Each pluggable power module has four of these contacts, so 80,000 are needed a year. Each connects a cabinet bar to a wire inside, except at neutral, where no wire is fitted.

Measure from the face of the insulating sleeve on which the contact rests.
- Outward: a level bar, 3.2 thick, starts 14.4 mm away, or 11.4 at the earth place. The contact must slide on by itself and press on both sides. Neighbours are at least 16.5 apart in height.
- Inward: the sleeve's hole is 2.2 x 8.3 and 11.4 long.
- The wire ends in an M4 ring under an 8 mm long screw and a 9 mm washer. The washer must clear the sleeve and keep the contact from falling out. Side walls there are 9.8 apart.
- Current: 24 A without end, 30 A at most.
- Indoor air up to 30 °C; repeated plugging.

The contact must be conductor and spring at once. I blank it flat from 1.9 mm mill-hardened beryllium copper, in a progressive die that also pierces and taps the M4 hole. Tumbling removes burrs, and silver keeps the contact resistance low.

- Two tines, each 2.85 wide, leave a 2.85 throat. The 3.2 bar opens each by 0.175.
- As a 16.4 mm cantilever with a rigid root, a tine would press with about 60 N at 380 MPa, against 700 MPa of strength. Allowing for the root's give I count on 45 N, to be measured.
- The tines carry 30 / (2 × 1.9 × 2.85) = 2.8 A/mm².
- A flared mouth guides the bar in.
- The 10 mm shoulder rests on the sleeve; the 8 mm tail passes through it.
- The screw hole is 16.3 from the shoulder, so the washer clears the 11.4 sleeve by 0.4.

The part in build123d (millimetres):

```python
"""Fork contact."""

from build123d import *

FORK_T, FORK_W, FORK_L, THROAT, TINE = 1.9, 10, 22, 2.85, 2.85
TAIL_W = 8
TAIL_L = 20.5
TAIL_HOLE = 16.3


def fork_outline():
    """(x, y, corner radius) round the fork; x = 0 is its shoulder. Each tine presses on the bar with about 45 N."""
    tail, wide, throat = TAIL_W / 2, FORK_W / 2, THROAT / 2
    side = [(-TAIL_L, tail, 2), (0, tail, 0), (0, wide, 0.5), (6, wide, 0), (FORK_L, wide - 0.5, 1), (FORK_L, throat + 1.1, 0.8),
            (FORK_L - 2.6, throat, 1.5), (FORK_L - 3.6, throat, 1.5), (FORK_L - 7, wide - 0.28 - TINE, 0), (6, wide - TINE, 0), (2.5, wide - TINE, 1.5)]
    return [(x, -y, radius) for x, y, radius in side] + side[::-1]


corners = fork_outline()
with BuildPart() as fork:
    with BuildSketch() as blank:
        Polygon(*[c[:2] for c in corners], align=None)
        for x, y, radius in corners:
            if radius:
                fillet(blank.vertices().sort_by_distance((x, y))[0], radius)
        with Locations((-TAIL_HOLE, 0)):
            Circle(2, mode=Mode.SUBTRACT)  # M4
    extrude(amount=FORK_T)

result = fork.part
```
